Three planet gears drive a worm through this part, in a hand-turned valve gearbox. The datum is the shoulder on the worm shaft, and distances run towards the handwheel.

- Worm shaft's nose: 34.96 mm, from 0 to 50. Its key is 10 × 8 × 45, centred at 24.5, with its top 20.5 mm from the axis.
- The part slides on, and a ring beyond the planets keeps it there.
- Planet pins: three, evenly spaced, 33.75 mm from the axis, with 14.04 mm ends to be held fast.
- Planets run from 50.5 to 75.5.
- Torque: 335 Nm, so 3.3 kN on each pin, 13 mm beyond the nose's end.
- Room: 70 mm across up to 22. Fixed screw heads then stand up to 32, between radii of 42 and 57 mm. From 46 on, the ring gear leaves 113 mm.
- Greased; slow hand use.
- 200 a year.

The part has to reach past a ring of screw heads, so it is a plate with a long hub. The plate is 92 mm across and 16 thick, from 34 to 50, which leaves 2 mm over the heads. The hub is 52 mm across and runs back to the shaft's shoulder through the 70 mm opening.

That gives the bore its full 50 mm length, and the key its whole bearing. The key sees 335 / 0.0175 = 19 kN, about 146 MPa on the hub's side, which C45 takes. Over the keyway 5.2 mm of hub remains.

The pin holes are 14 mm, so the pins press in 0.04 mm tight along 16 mm. They are reamed from one set-up, because their spacing decides how evenly the planets share the load. Each has a small countersink to start the pin.

I turn it from bar, which at 200 a year needs no pattern. The keyway is broached right through.

CAD program (CadQuery, mm):

```python
"""Carrier. The worm shaft's shoulder is at z = 122, and z runs towards the handwheel."""

import cadquery as cq

NOSE_D = 35
NOSE_AT = 122
NOSE_END = 172
NOSE_KEY = (45, 10, 8)
NOSE_KEY_HUB = 3.3
GEAR_M = 1.5
SUN_Z = 12
PLANET_Z = 33
PLANETS = 3
ORBIT = GEAR_M * (SUN_Z + PLANET_Z) / 2
CARRIER_D = 92
CARRIER_T = 16
CARRIER_HUB = 52
PLANET_SEAT = 14

back = NOSE_END - CARRIER_T

keyway = cq.Workplane("XY", origin=(0, 0, NOSE_AT)).box(
    NOSE_D / 2 + NOSE_KEY_HUB, NOSE_KEY[1], NOSE_END - NOSE_AT, centered=(False, True, False)
)

carrier = (
    cq.Workplane("XZ")
    .polyline([
        (NOSE_D / 2, NOSE_AT + 0.5),
        (NOSE_D / 2 + 0.5, NOSE_AT),
        (CARRIER_HUB / 2, NOSE_AT),
        (CARRIER_HUB / 2, back),
        (CARRIER_D / 2, back),
        (CARRIER_D / 2, NOSE_END),
        (NOSE_D / 2, NOSE_END),
    ])
    .close()
    .revolve(360, (0, 0, 0), (0, 1, 0))
    .faces(">Z")
    .workplane(origin=(0, 0, NOSE_END))
    .polarArray(ORBIT, 0, 360, PLANETS)
    .cskHole(PLANET_SEAT, PLANET_SEAT + 1, 90, depth=CARRIER_T)
    .cut(keyway)
)

result = carrier
```
